A welding robot stands on a square column closed by four identical sides, 1,200 of them a year, between a foot plate and a top plate whose facing surfaces are 212.95 mm apart. Measured from the column's axis, the foot's M12 screws stand at ±166 mm both ways and need their heads clear, and the robot's own screws stand in the top at ±130 mm, outside the column. Stops of the arm tip the column with up to 2,500 N m, and its bending may then move a tool 1,420 mm away by no more than 0.06 mm.

Stiffness decides this part, not strength. I make the column 242 mm square, just inside the robot's screws at ±130 mm, from 9.53 mm S235 plate. Its second moment of area is (242⁴ − 222.9⁴) / 12 = 8.0 × 10⁷ mm⁴. The bend is then 2.5 × 10⁶ × 213 / (210,000 × 8.0 × 10⁷) = 3.2 × 10⁻⁵ rad, or 0.045 mm at the tool. Plate of half the thickness would give about 0.085 mm and miss the limit. The stress is only about 4 MPa.

Each side is 242 − 9.53 = 232.47 mm wide and 212.95 mm high. One edge butts against the next side's face, so four equal rectangles close the square without mitres or left and right versions. A laser cuts them with no holes. They are tumbled to break the edges, then welded, and painted as one pedestal.

CAD program (FreeCAD, mm):

```python
"""Pedestal wall, drawn lying flat: x runs across it from the column's axis, y up from the foot plate, and z outward from its inner face, which stands 111.47 from that axis."""

import FreeCAD as App
import Part
from FreeCAD import Vector

PLATE = 9.53
HEAVY_PLATE = 19.05

PEDESTAL_HEIGHT = 250
COLUMN = 242
COLUMN_WALL = PLATE
TOP_THICK = 18  # the top is faced after welding
COLUMN_HEIGHT = PEDESTAL_HEIGHT - HEAVY_PLATE - TOP_THICK

plate = Part.makeBox(COLUMN - COLUMN_WALL, COLUMN_HEIGHT, COLUMN_WALL, Vector(-COLUMN / 2, 0, 0))

result = plate
Part.show(result)
```
